- Presses a split rubber grommet into the lead window of a motor's rear cover.
- Datum: centre of the window. The plate lies on a flat pad, 44 × 17 mm.
- Two M3 tapped holes at 16 mm to either side; button heads 5.7 mm across.
- The grommet's lip, 23.6 × 12.6 mm with round ends, stands 0.3 mm proud of the pad and must be pressed flush, with about 80 N.
- Its collar, 14.6 × 8.6 mm, comes up through the plate with two lead sleeves.
- A round cap, 55 mm in diameter, has its centre 35 mm above the datum, in the pad's plane.
- Splashes reach it from outside; 4,000 a year.

A flat piece with three openings is quickest to laser-cut, and S235 with zinc plating is enough for splashes.

The cap's edge lies 35 − 27.5 = 7.5 mm above the window's centre, so the plate may reach 7 mm each way: it is 14 mm wide. That still covers the whole lip. The slot is 15 × 9 mm, 0.2 mm clear of the collar all round, and leaves 2.5 mm of steel on each side.

Those two strips set the thickness. With 80 N spread over the lip, the bending moment at the middle is 40 × 16 − 40 × 5.9 = 404 N mm. Two strips of 2.5 × 2 mm have 3.3 mm³, which gives 121 MPa. At 1.5 mm it would be 215 MPa, too near the yield point of 235.

The length of 41 mm leaves 2.8 mm of metal outside the 3.4 mm screw holes and stays on the pad. Corners have 3 mm radii.

The model, in FreeCAD:

```python
"""Lead plate."""

import FreeCAD as App
import Part
from FreeCAD import Vector

M3_CLEAR = 3.4
LEAD_PLATE = (41, 14, 2)
LEAD_PLATE_WAY = (15, 9)
LEAD_SCREW_PITCH = 32


def slot_face(length, width):
    r = width / 2
    x = length / 2 - r
    return Part.Face(Part.Wire([
        Part.LineSegment(Vector(-x, -r, 0), Vector(x, -r, 0)).toShape(),
        Part.Arc(Vector(x, -r, 0), Vector(x + r, 0, 0), Vector(x, r, 0)).toShape(),
        Part.LineSegment(Vector(x, r, 0), Vector(-x, r, 0)).toShape(),
        Part.Arc(Vector(-x, r, 0), Vector(-x - r, 0, 0), Vector(-x, -r, 0)).toShape(),
    ]))


length, width, thickness = LEAD_PLATE
plate = Part.makeBox(length, width, thickness, Vector(-length / 2, -width / 2, 0))
corners = [e for e in plate.Edges if e.BoundBox.ZLength > thickness / 2]
plate = plate.makeFillet(3, corners)

way = slot_face(*LEAD_PLATE_WAY).extrude(Vector(0, 0, thickness + 2))
way.translate(Vector(0, 0, -1))
plate = plate.cut(way)

for x in (-LEAD_SCREW_PITCH / 2, LEAD_SCREW_PITCH / 2):
    plate = plate.cut(Part.makeCylinder(M3_CLEAR / 2, thickness + 2, Vector(x, 0, -1)))

result = plate
Part.show(result)
```
